- Needed: 400,000 a year, four per folding drone, the same piece at every arm.
- Purpose: guide the top of an arm's hollow pivot and hold down the spring of its click-stop.
- Datum: pivot axis, z=0 on top of two fixed bosses, mm.
- Bosses: 3.7 across, at (5.7,±12.2), for 1.7 tapping screws with 3.2 heads.
- Pivot: 5.6 across, turning, top at z=4.7; wires come out of it.
- Spring: 7.7 across, upper end at z=3.7. It pushes up with as much as 24 N when new, for years, mostly at rest.
- Sideways load on the pivot: up to 60 N when a hand forces the arm.
- Room above: a roof sloping at about 20° leaves 4.7 at 4 from the axis and 4.3 at 5.
- Air 0 to 40 °C, dry.

The spring never lets go, so creep matters more than a single overload. That points to glass-filled nylon, PA6-GF30, injection moulded.

Both screws stand 5.7 mm to one side of the spring, so the plate pries on them. About the bosses' outer edge, 24 × 7.6 / 1.85 = 98 N, or 49 N per screw. The plate must be stiff enough to share that. It is a 2.2 mm triangle with a 1.6 mm rib to each screw, rising to 4.2 mm and ending short of the screw head.

A 9.8 mm cup covers the spring. Its 1.0 mm roof takes the spring's end and guides the pivot in a 5.8 mm bore, open at the top for the wires. The cup's shoulder slopes to follow the roof above.

The plate is symmetrical about its middle, so one mould serves left and right arms. The gate sits on the long edge, so that the fibres run toward the screws.

The model, in FreeCAD:

```python
"""Pivot plate. Upper bearing of an arm: a cup over the spring, on a three-cornered plate with a rib to each screw"""

from math import cos, radians, sin, tan

import FreeCAD as App
import Part
from FreeCAD import Vector

RIB_DRAFT = 0.7
CLEAR_D = 2.0
HEAD_ROOM_D = 3.6
JOURNAL_D = 5.6
PLAY = 0.2
TRACK_Z = 3.9
CAM_RIDE = 0.1
CAM_T = 0.9
SPRING_D = 7.7
SPRING_FITTED = 5.0
PLATE_D, PLATE_T, PLATE_LEG, PLATE_RIB, PLATE_Z, PLATE_ROOF = 9.8, 2.2, 4.2, 1.6, 6.2, 1.0
PLATE_REACH = 13.5
PLATE_SPREAD = 65
CAM_Z = TRACK_Z + CAM_RIDE
SPRING_Z = CAM_Z + CAM_T
JOURNAL_TOP = SPRING_Z + SPRING_FITTED + PLATE_ROOF


def lean(height, draft=RIB_DRAFT):
    return abs(height) * tan(radians(draft))


def rectangle(width, length, z):
    x, y = width / 2, length / 2
    return Part.makePolygon([Vector(-x, -y, z), Vector(x, -y, z), Vector(x, y, z), Vector(-x, y, z), Vector(-x, -y, z)])


def rib(width, length, root, tip, draft=RIB_DRAFT):
    """A drafted block along z, width by length at its tip."""
    grown = lean(tip - root, draft)
    return Part.makeLoft([rectangle(width + 2 * grown, length + 2 * grown, root), rectangle(width, length, tip)], True, True)


def post(diameter, root, tip, draft=RIB_DRAFT):
    return Part.makeCone(diameter / 2 + lean(tip - root, draft), diameter / 2, tip - root, Vector(0, 0, root))


def plate_holes():
    return [Vector(PLATE_REACH * cos(radians(PLATE_SPREAD)), side * PLATE_REACH * sin(radians(PLATE_SPREAD)), 0) for side in (1, -1)]


top = JOURNAL_TOP - PLATE_Z
upper, lower = plate_holes()
triangle = Part.Face(Part.makePolygon([lower, upper, Vector(0, 0, 0), lower]))
plate = triangle.makeOffset2D(PLATE_LEG / 2).extrude(Vector(0, 0, PLATE_T))

reach = PLATE_REACH - HEAD_ROOM_D / 2 - 0.1
ribs = []
for side in (1, -1):
    block = rib(reach, PLATE_RIB, PLATE_T - 0.3, top - 0.5)
    block = block.translated(Vector(reach / 2, 0, 0))
    ribs.append(block.rotated(Vector(0, 0, 0), Vector(0, 0, 1), side * PLATE_SPREAD))

cup = Part.makeCone(PLATE_D / 2 + lean(top), PLATE_D / 2, top - 0.45)
shoulder = Part.makeCone(PLATE_D / 2, PLATE_D / 2 - 1.1, 0.45, Vector(0, 0, top - 0.45))  # its shoulder slopes like the roof
plate = plate.multiFuse(ribs + [cup.fuse(shoulder)]).removeSplitter()

plate = plate.cut(post(SPRING_D + 0.3, 0, top - PLATE_ROOF))
plate = plate.cut(Part.makeCylinder((JOURNAL_D + PLAY) / 2, 2 * top, Vector(0, 0, -top / 2)))
for hole in plate_holes():
    plate = plate.cut(Part.makeCylinder(CLEAR_D / 2 - 0.1, 2 * top, hole - Vector(0, 0, top / 2)))

result = plate.removeSplitter()
Part.show(result)
```
